- Link from shoulder to elbow of a 20 kg robot arm; 400 a year, no budget for large tools.
- Datum: shoulder axis; x forward, z along the link, y outward from the robot's mid-plane.
- Shoulder output: 170 mm across, face at y = 134, twelve M12 on a 108 mm circle, locating pin at z = −72.
- Elbow output: axis at z = 750, 134 mm across, face at y = 106, six M14 at x = ±37, z = 722, 750 and 778, pin at x = −8, z = 804.
- Elbow stop: 16 mm pin, 25 deep, at x = −51, z = 614, inner face.
- A 42 mm conduit runs up the link on two M8 clips, shielded from knocks.
- Sheet cover outside: M5 at x = ±61, z = 133, y = 243, and x = ±47, z = 517, y = 210.
- Lip seals run on the inner faces round the outputs: 246 mm across at y = 131, and 172 at y = 103.
- M8 grease plugs meet the outputs' grease ways at x = 0, z = 30 and 792.
- An 8 mm gauge pin sets each joint to zero: at x = −39.4, z = 137.5 for the shoulder, and x = −28.5, z = 643.7 for the elbow.
- Disc over the shoulder screws: 164 mm across, seat at y = 168, M4 at x = ±42.7, z = −61, and x = 0, z = 69.
- Peak torque: 2,695 N m at the shoulder, 2,450 sideways from the waist. The load hangs near y = 0 and twists the link.

Twist decides the shape, because the load hangs well inboard of the link. An open channel would hold the conduit but twist easily. So a cast wall, at least 8 mm thick, closes the channel over its middle length. With side walls of 11 to 13 mm the section is about 142 × 103 mm at z = 240, and some eighty times stiffer in torsion than the same channel left open. The conduit runs inside, and 16 mm holes in the wall let a key reach its clip screws.

Ductile iron gives stiffness and toughness, and a sand core forms the hollow without costly tools. Only the seats are machined.

Each output enters a recess 3 mm deep, which centres the link. Under the screw heads 18 mm of iron remains at the shoulder and 17 at the elbow. The waist's peak torque is the harshest load, at an estimated 160 MPa, still to be tested. The thick shoulder hub may show some shrinkage.

The model, in CadQuery:

```python
"""Lower arm. Outward is -y here, so each y of the brief is negative. J2 is the shoulder axis, J3 the elbow's."""

import math
import cadquery as cq

ARM_L = 750  # J2 to J3
STOCK = 2  # cast on every face that is machined
LEAD_IN = 0.5  # chamfer on bores and turned edges
DOWEL_PRESS = 0.03
PITCH = {3: 0.5, 4: 0.7, 5: 0.8, 6: 1, 8: 1.25, 10: 1.5, 12: 1.75, 14: 2, 16: 2}
TAP_DRILL = {3: 2.5, 4: 3.3, 5: 4.2, 6: 5, 8: 6.8, 10: 8.5, 12: 10.2, 14: 12, 16: 14}
CLEARANCE = {3: 3.4, 4: 4.5, 5: 5.5, 6: 6.6, 8: 9, 10: 11, 12: 13.5, 14: 15.5}


def side(y, x=0, z=0):
    """A plane that looks toward -y, drawn on in x and z."""
    return cq.Workplane("XZ", origin=(x, y, z))


def front(x, y=0, z=0):
    """A plane that looks toward +x, drawn on in y and z."""
    return cq.Workplane("YZ", origin=(x, y, z))


def polar(r, angles):
    return [(r * math.cos(math.radians(a)), r * math.sin(math.radians(a))) for a in angles]


def ring(pcd, count, start=0):
    return polar(pcd / 2, [start + 360 * k / count for k in range(count)])


# Output of each reducer: diameter, height above the seat, radius of the grease way through it
RV110_OUT_D, RV110_OUT_Z, RV110_OUTLET = 170, 44, 30
RV40_OUT_D, RV40_OUT_Z, RV40_OUTLET = 134, 42, 42
HUB_RECESS = 3  # each output stands this deep in its hub
STOP_PIN_D, STOP_PIN_INSIDE = 16, 25
ZERO_PIN = 8
J2_ZERO = polar(143, [106])
J2_SEAT = -90
ARM_INNER, ARM_FACE, ARM_PARTING, ARM_OUTER = -104, -106, -133, -246
ARM_WIDE = [(120, 30, 0), (71, 104, 80), (71, 285, 0), (68, 440, 900), (88, ARM_L, 0)]  # half of the side outline, on the parting
ARM_NARROW = [(98, 33, 0), (68.5, 76, 40), (68.5, 285, 0), (50, 520, 500), (58, ARM_L, 0)]  # and toward the cover
ARM_FRONT = [(-140, 0, 0), (-140, 360, 500), (ARM_FACE, 560, 500), (ARM_FACE, ARM_L, 0), (-139, ARM_L, 0), (-168, 584, 70), (-209, 540, 10), (-209, 480, 0), (-245, 267, 0), (-245, 114, 10),
             (-175, 68, 30), (-157, 31, 0), (-157, 0, 0)]  # seen from ahead
ARM_FLOOR = [(-151, 60, 0), (-151, 350, 300), (-141, 440, 300), (-141, 655, 40), (-125, 684, 0), (-125, ARM_L, 0), (-270, ARM_L, 0), (-270, 60, 0)]  # of the cable channel
CHANNEL = [[(58, 74, 26), (58, 285, 0), (55, 440, 900), (60, ARM_L - 22, 0)], [(57.5, 74, 26), (57.5, 285, 0), (39, 520, 500), (46, ARM_L - 22, 0)]]  # half of it, on the parting and toward the cover
BRIDGE = [(32, 216, 15), (56, 130, 0), (100, 130, 0), (100, 520, 0), (44, 520, 0), (21, 466, 15)]  # half of the wall that closes the channel to a box under the cover
BRIDGE_UNDER, DRIVER_HOLE = [(-235, 100, 0), (-235, 267, 200), (-200, 480, 0), (-200, 540, 0), (-280, 540, 0), (-280, 100, 0)], 16
SHOULDER_R, SHOULDER_IN, SHOULDER_STEP, SHOULDER_RIM_R, SHOULDER_OUT = 126, -131, -158, 102, -176
DISC_D = 164
DISC_Y = -168
DISC_T = 1.5
SHOULDER_FLOOR = -152
SHOULDER_WELL = 132
HUB_R, HUB_IN, HUB_OUT, HUB_FLOOR, HUB_WELL = 89, -103, -141, -123, 124
ARM_COVER_Y = (-243, -210)
ARM_COVER_T = 3
CLIP_AT = [(260, -168), (425, -147)]
ARM_PAD_X, ARM_PAD_Y, ARM_PAD_Z = 76, -144, 398
J3_STOP_AT = (-51, 614)  # meets the back of the elbow at -99 degrees
J3_SEAT = -64
RING_HOLE_R = 110
J3_ZERO = polar(RING_HOLE_R, [255])
J2_OUTPUT = J2_SEAT - RV110_OUT_Z
J3_OUTPUT = J3_SEAT - RV40_OUT_Z
DOWEL_D, DOWEL_INSIDE = 6, 10
ARM_COVER_BOLTS = [(y, [(x, z), (-x, z)]) for y, x, z in zip(ARM_COVER_Y, (61, 47), (133, 517))]


def outline(plane, corners):
    """A closed wire within corners (x, y, radius)."""
    points = [cq.Vector(x, y) for x, y, _ in corners]
    sketch = plane
    for i, (p, (_, _, r)) in enumerate(zip(points, corners)):
        start = middle = end = p
        if r:
            u = (points[i - 1] - p).normalized()
            v = (points[(i + 1) % len(points)] - p).normalized()
            half = u.getAngle(v) / 2
            start = p + u * (r / math.tan(half))
            middle = p + (u + v).normalized() * (r / math.sin(half) - r)
            end = p + v * (r / math.tan(half))
        sketch = sketch.lineTo(start.x, start.y) if i else sketch.moveTo(start.x, start.y)
        if r:
            sketch = sketch.threePointArc((middle.x, middle.y), (end.x, end.y))
    return sketch.close()


def taper(sections):
    """Straight-sided loft through (plane, corners)."""
    return cq.Workplane(obj=cq.Solid.makeLoft([outline(*s).val() for s in sections], True))


def posts(plane, points, d, depth):
    """Round bosses or bores, from a plane along its normal."""
    return plane.pushPoints(points).circle(d / 2).extrude(depth)


def post(plane, d, depth):
    return posts(plane, [(0, 0)], d, depth)


def spin(profile, z=0):
    """Revolves (r, y, radius) about the joint axis at height z."""
    return outline(cq.Workplane("XY", origin=(0, 0, z)), profile).revolve(360, (0, 0), (0, 1))


def seat(y, d, depth, z=0):
    """A machined bore into an inner face, with its lead-in."""
    return spin([(0, y, 0), (0, y - depth, 0), (d / 2, y - depth, 0), (d / 2, y - LEAD_IN, 0), (d / 2 + LEAD_IN, y, 0)], z)


def tapped(plane, points, d, length):
    """Blind threads behind a plane, for screws that reach in by length."""
    thread = math.ceil(length + 1.5 * PITCH[d])
    drilled = thread + math.ceil(2 * PITCH[d])
    return posts(plane, points, d, -thread).union(posts(plane, points, TAP_DRILL[d], -drilled))


def both_sides(half, less=0):
    return [(x - less, z, r) for x, z, r in half] + [(less - x, z, r) for x, z, r in half[::-1]]


def lower_arm_skin():
    skin = (
        taper([(side(ARM_INNER), both_sides(ARM_WIDE, 1)), (side(ARM_PARTING), both_sides(ARM_WIDE)), (side(ARM_OUTER), both_sides(ARM_NARROW))])
        .intersect(outline(front(-SHOULDER_R), ARM_FRONT).extrude(2 * SHOULDER_R))
        .union(spin([(0, SHOULDER_IN + STOCK, 0), (SHOULDER_R, SHOULDER_IN + STOCK, 0), (SHOULDER_R, ARM_PARTING, 0), (SHOULDER_R - 0.7, SHOULDER_STEP, 10),
                     (SHOULDER_RIM_R + 2, SHOULDER_STEP, 6), (SHOULDER_RIM_R, SHOULDER_OUT, 5), (0, SHOULDER_OUT, 0)]))
        .union(spin([(0, HUB_IN + STOCK, 0), (HUB_R - 0.8, HUB_IN + STOCK, 0), (HUB_R, HUB_OUT, 8), (0, HUB_OUT, 0)], ARM_L))
    )
    for y, points in ARM_COVER_BOLTS:
        skin = skin.union(posts(side(y - STOCK), points, 16, -12))
    pad = side(ARM_PAD_Y + 8, ARM_PAD_X - 10, ARM_PAD_Z).rect(20, 30).extrude(20).edges("|Y").fillet(4)
    return skin.union(pad)


def lower_arm_room():
    inner, outer = CHANNEL
    bridge = (
        outline(front(-SHOULDER_R), BRIDGE_UNDER).extrude(2 * SHOULDER_R)
        .intersect(outline(side(0), both_sides(BRIDGE)).extrude(300))
    )
    room = (
        taper([(side(ARM_INNER), both_sides(inner, 1)), (side(ARM_PARTING), both_sides(inner)), (side(ARM_OUTER - 2), both_sides(outer))])
        .intersect(outline(front(-SHOULDER_R), ARM_FLOOR).extrude(2 * SHOULDER_R))
        .cut(bridge)
        .union(post(side(HUB_FLOOR - STOCK, 0, ARM_L), HUB_WELL + 6, 80))
        .union(post(side(SHOULDER_FLOOR - STOCK), SHOULDER_WELL - 2 * STOCK, 100))
        .union(post(side(DISC_Y - STOCK), DISC_D + 1 - 2 * STOCK, 100))
    )
    for _, points in ARM_COVER_BOLTS:
        room = room.cut(posts(side(-280), points, 16, -180))
    for z, y in CLIP_AT:
        room = room.cut(post(side(y, 0, z), 34, -30))
    return room


arm = (
    lower_arm_skin()
    .cut(lower_arm_room())
    .cut(post(side(SHOULDER_IN), 2 * SHOULDER_R + 2, -STOCK))
    .intersect(side(HUB_IN).rect(1000, 2000).extrude(HUB_IN - ARM_COVER_Y[0]))
    .cut(seat(SHOULDER_IN, RV110_OUT_D, HUB_RECESS))
    .cut(seat(HUB_IN, RV40_OUT_D, HUB_RECESS, ARM_L))
    .cut(post(side(SHOULDER_FLOOR), SHOULDER_WELL, 100))
    .cut(post(side(DISC_Y), DISC_D + 1, 100))
    .cut(post(side(HUB_FLOOR, 0, ARM_L), HUB_WELL, 10))
    .cut(posts(side(ARM_COVER_Y[1]), ARM_COVER_BOLTS[1][1], 20, 5))
    .cut(posts(side(ARM_OUTER), [(0, z) for z, _ in CLIP_AT], DRIVER_HOLE, -45))
    .cut(posts(side(ARM_FRONT[0][0]), J2_ZERO, ZERO_PIN, 15))
    .cut(posts(side(ARM_FACE, 0, ARM_L), J3_ZERO, ZERO_PIN, 40))
)

# The tight hole of each pin
arm = (
    arm.cut(posts(side(J2_OUTPUT), [(0, -72)], DOWEL_D - DOWEL_PRESS, DOWEL_INSIDE + 2))
    .cut(posts(side(J3_OUTPUT, 0, ARM_L), [(-8, 54)], DOWEL_D - DOWEL_PRESS, DOWEL_INSIDE + 2))
    .cut(posts(side(ARM_FACE), [J3_STOP_AT], STOP_PIN_D - DOWEL_PRESS, STOP_PIN_INSIDE + 2))
)

# Output screws and grease plugs, right through each hub
arm = (
    arm.cut(posts(side(SHOULDER_FLOOR), ring(108, 12, 15), CLEARANCE[12], SHOULDER_FLOOR - J2_OUTPUT))
    .cut(posts(side(HUB_FLOOR, 0, ARM_L), [(x, z) for x in (-37, 37) for z in (-28, 0, 28)], CLEARANCE[14], HUB_FLOOR - J3_OUTPUT))
    .cut(posts(side(SHOULDER_FLOOR), [(0, RV110_OUTLET)], 8, SHOULDER_FLOOR - J2_OUTPUT))
    .cut(posts(side(HUB_FLOOR, 0, ARM_L), [(0, RV40_OUTLET)], 8, HUB_FLOOR - J3_OUTPUT))
)

# Threads for the disc, the pad, the cover and the cable clips
arm = arm.cut(tapped(side(DISC_Y), polar(74.5, (-55, -125)) + [(0, 69)], 4, 8 - DISC_T))
arm = arm.cut(tapped(front(ARM_PAD_X), [(ARM_PAD_Y, ARM_PAD_Z)], 6, 6))
for y, points in ARM_COVER_BOLTS:
    arm = arm.cut(tapped(side(y), points, 5, 12 - ARM_COVER_T))
for z, y in CLIP_AT:
    arm = arm.cut(post(side(y, 0, z), 8, -30))

result = arm
```
